Needed: 6,000 a year of the end cap through which the rod of a small air cylinder leaves. Datum: joint face on the barrel, outward positive.

- Barrel: 40 mm square, 25 mm bore with a 30° mouth opening to 26.4 mm. O-ring 22.5 x 1.5 at the joint.
- Four screws on a 26 mm square: 7 mm shank, 15 mm long, head 12 x 7 mm. The barrel thread is 11 mm deep. Heads may not stand above the end face.
- Rod 9.96 mm; bush 12.04 x 8 mm; snap-in seal 15 x 3.2 mm with a 16.3 mm nose, fitted from outside.
- A 17 mm buffer lands at −1.0 mm, and air must enter beside it.
- M5 air port at +4.75 mm, its face 21.1 mm from the axis; the valve's thread reaches 5 mm in, and its sealing ring, 9 mm across with a 5.7 mm lip, lies on that face.
- Type 8 switch slots on the other three faces, floor 14.6 mm from the axis.
- A tool block comes down to +16.25 mm.
- 15 bar proof; rod side force 453 N.

Rod and bore must share an axis, so spigot and bush seat are turned in one chucking. The blank is an extruded 6061-T6 section with the slots in it, 39.2 mm square. Without its spigot the cap is 12.75 mm thick.

The 24.96 mm spigot is 2.5 mm long, with its O-ring groove against the joint face. The bush goes in from inside, up to a shoulder at 7.1 mm. The seal seat opens outward, so the seal is pushed straight in and its nose snaps into a 16.4 mm groove.

Corner pockets sink the heads by their full 7 mm. The 5.75 mm left below them lets the screws enter the barrel by 9.25 mm.

The port's 2.5 mm cross hole stops about 2.1 mm short of the bush seat. A 2 mm hole, 9.3 mm from the axis, leads from it to the recess floor, almost wholly outside the buffer, so air is not shut off at the end of the stroke.

The part in CadQuery (millimetres):

```python
"""Front cap."""

import math
import cadquery as cq


def tan(degrees):
    return math.tan(math.radians(degrees))


BORE = 25.0
FIT = 0.04  # clearance of running and locating fits, taken off the shaft
LEAD_IN = 0.3
SEAL_LEAD_ANGLE = 30  # of the mouths that seals enter
DRILL_POINT = 118
SECTION = 40.0
SCREW_SQUARE = 26.0  # the four screws stand on its corners
BAND_WIDTH, BAND_RISE = 20.0, 1.5
DIE_RADIUS, LIP_RADIUS = 0.4, 0.25
SLOT_MOUTH, SLOT_WIDTH = 5.3, 6.5  # T-slot for type 8 proximity switches
SLOT_LIP_X, SLOT_FLOOR_X = 18.6, 14.6
SCREW_PLACES = [(sx * SCREW_SQUARE / 2, sy * SCREW_SQUARE / 2) for sx, sy in ((1, 1), (-1, 1), (-1, -1), (1, -1))]
CAP_LENGTH, CAP_EDGE = 12.75, 0.3
CAP_STEP = 0.4  # the cap is smaller than the barrel all round
POCKET_D, POCKET_EDGE = 12.4, 11.4
CAP_HOLE_D = 7.2
SPIGOT_D, SPIGOT_LENGTH = BORE - FIT, 2.5
SPIGOT_GROOVE_D, SPIGOT_GROOVE_WIDTH = 23.0, 1.8
RECESS_D, RECESS_DEPTH = 21.0, 1.5  # air room and landing of the buffer
RECESS_Z = RECESS_DEPTH - SPIGOT_LENGTH
M5 = 5.0
M5_CORE = 4.2
PORT_FROM_END = 8.0
PORT_MOUTH_D = 5.3  # the countersink stays inside the sealing ring's lip
PORT_Z = CAP_LENGTH - PORT_FROM_END
PORT_FACE = SECTION / 2 + BAND_RISE - CAP_STEP
PORT_THREAD_DEPTH, PORT_DRILL_DEPTH = 6.5, 8.0
CROSS_HOLE_D, CROSS_HOLE_DEPTH = 2.5, 12.2
AIR_HOLE_D, AIR_HOLE_Y = 2.0, -9.3
BUSH_D = 12.0
BUSH_TOP = 7.1
ROD_HOLE_D = 10.6
SEAL_SEAT_D, SEAL_Z, SEAL_HEIGHT, SEAL_LEAD = 15.0, 7.8, 3.2, 1.0  # open to the outside: the seal is pushed straight in
SEAL_NOSE_D, SEAL_NOSE_WIDTH, SEAL_NOSE_RAMP = 16.4, 0.8, 0.9  # groove that the seal's retaining nose snaps into
SEAL_TOP = SEAL_Z + SEAL_HEIGHT
HEAD_HEIGHT = 7.0
LEDGE_Z = CAP_LENGTH - HEAD_HEIGHT


def turned(points, plane=cq.Plane.named("XZ")):
    """Round piece from (diameter, height) corners, about the plane's y axis."""
    return (
        cq.Workplane(plane)
        .polyline([(d / 2, h) for d, h in points])
        .close()
        .revolve(360, (0, 0), (0, 1))
    )


def point_of(d):
    """Length of a twist drill's point."""
    return d / 2 / tan(DRILL_POINT / 2)


def drilled(d, depth, plane):
    """Drilled hole along the plane's y axis, with its point beyond depth."""
    return turned([(0, 0), (d, 0), (d, depth), (0, depth + point_of(d))], plane)


def lead_mouth(bore, lead):
    """Diameter at which a lead-in for a seal begins."""
    return bore + 2 * lead * tan(SEAL_LEAD_ANGLE)


def extrusion_outline(step=0.0):
    """Rounded square with the port band toward -y."""
    size = SECTION - 2 * step
    side, band = size / 2, (BAND_WIDTH - step) / 2
    return (
        cq.Workplane("XY")
        .polyline([
            (-side, -side), (-band, -side), (-band, -side - BAND_RISE), (band, -side - BAND_RISE),
            (band, -side), (side, -side), (side, side), (-side, side),
        ])
        .close()
        .extrude(CAP_LENGTH)
        .edges("|Z").filter(lambda e: abs(e.Center().x) <= BAND_WIDTH / 2)
        .fillet(DIE_RADIUS)
        .edges("|Z").filter(lambda e: abs(e.Center().x) > SCREW_SQUARE / 2)
        .fillet((size - SCREW_SQUARE) / 2)
    )


def extrusion_section(step=0.0):
    """A switch slot in each face but that of the ports."""
    slots = (
        cq.Workplane("XY")
        .polarArray((SLOT_FLOOR_X + SLOT_LIP_X) / 2, 0, 180, 3)
        .rect(SLOT_LIP_X - SLOT_FLOOR_X, SLOT_WIDTH)
        .extrude(CAP_LENGTH)
    )
    mouths = (
        cq.Workplane("XY")
        .polarArray(SLOT_LIP_X, 0, 180, 3)
        .rect(2 * (SLOT_LIP_X - SLOT_FLOOR_X) - 2, SLOT_MOUTH)
        .extrude(CAP_LENGTH)
    )

    def is_corner(edge):
        c = edge.Center()
        return min(abs(c.x), abs(c.y)) < SLOT_WIDTH

    def is_lip(edge):
        c = edge.Center()
        return is_corner(edge) and math.isclose(max(abs(c.x), abs(c.y)), SLOT_LIP_X, abs_tol=1e-4)

    return (
        extrusion_outline(step)
        .cut(slots)
        .cut(mouths)
        .edges("|Z").filter(lambda e: is_corner(e) and not is_lip(e))
        .fillet(DIE_RADIUS)
        .edges("|Z").filter(is_lip)
        .fillet(LIP_RADIUS)
    )


def cap_blank():
    """The cap before its rod way is cut: spigot, air recess, corner pockets, port and air holes."""
    cap = (
        extrusion_outline(CAP_STEP)
        .faces(">Z").edges()
        .chamfer(CAP_EDGE)
        .intersect(extrusion_section(CAP_STEP))
    )
    spigot = [
        (0, 0), (SPIGOT_GROOVE_D, 0), (SPIGOT_GROOVE_D, -SPIGOT_GROOVE_WIDTH), (SPIGOT_D, -SPIGOT_GROOVE_WIDTH),
        (SPIGOT_D, LEAD_IN - SPIGOT_LENGTH), (SPIGOT_D - 2 * LEAD_IN, -SPIGOT_LENGTH),
        (RECESS_D, -SPIGOT_LENGTH), (RECESS_D, RECESS_Z), (0, RECESS_Z),
    ]
    cap = cap.union(turned(spigot))

    ledge = cq.Workplane("XY", origin=(0, 0, LEDGE_Z))
    pockets = ledge.pushPoints(SCREW_PLACES).circle(POCKET_D / 2).extrude(HEAD_HEIGHT)
    pitch = 2 * POCKET_EDGE + SECTION / 2
    corners = ledge.rarray(pitch, pitch, 2, 2).rect(SECTION / 2, SECTION / 2).extrude(HEAD_HEIGHT)
    cap = (
        cap.cut(pockets.union(corners))
        .copyWorkplane(ledge)
        .pushPoints(SCREW_PLACES)
        .cskHole(CAP_HOLE_D, CAP_HOLE_D + 2 * LEAD_IN, 90, depth=LEDGE_Z)
    )

    port = (0, -PORT_FACE, PORT_Z)
    inward = cq.Plane.named("XY", origin=port)
    upward = cq.Plane.named("XZ", origin=(0, AIR_HOLE_Y, RECESS_Z))
    return (
        cap.copyWorkplane(cq.Workplane("XZ", origin=port))
        .pushPoints([(0, 0)])
        .cskHole(M5, PORT_MOUTH_D, 90, depth=PORT_THREAD_DEPTH)
        .cut(drilled(M5_CORE, PORT_DRILL_DEPTH, inward))
        .cut(drilled(CROSS_HOLE_D, CROSS_HOLE_DEPTH, inward))
        .cut(drilled(AIR_HOLE_D, PORT_Z - RECESS_Z, upward))
    )


nose = SEAL_TOP - SEAL_NOSE_WIDTH
rod_way = [
    (0, RECESS_Z), (BUSH_D + 2 * LEAD_IN, RECESS_Z), (BUSH_D, RECESS_Z + LEAD_IN), (BUSH_D, BUSH_TOP),
    (ROD_HOLE_D, BUSH_TOP), (ROD_HOLE_D, SEAL_Z), (SEAL_SEAT_D, SEAL_Z), (SEAL_SEAT_D, nose - SEAL_NOSE_RAMP),
    (SEAL_NOSE_D, nose), (SEAL_NOSE_D, SEAL_TOP), (SEAL_SEAT_D, SEAL_TOP),
    (SEAL_SEAT_D, CAP_LENGTH - SEAL_LEAD), (lead_mouth(SEAL_SEAT_D, SEAL_LEAD), CAP_LENGTH), (0, CAP_LENGTH),
]

result = cap_blank().cut(turned(rod_way))
```
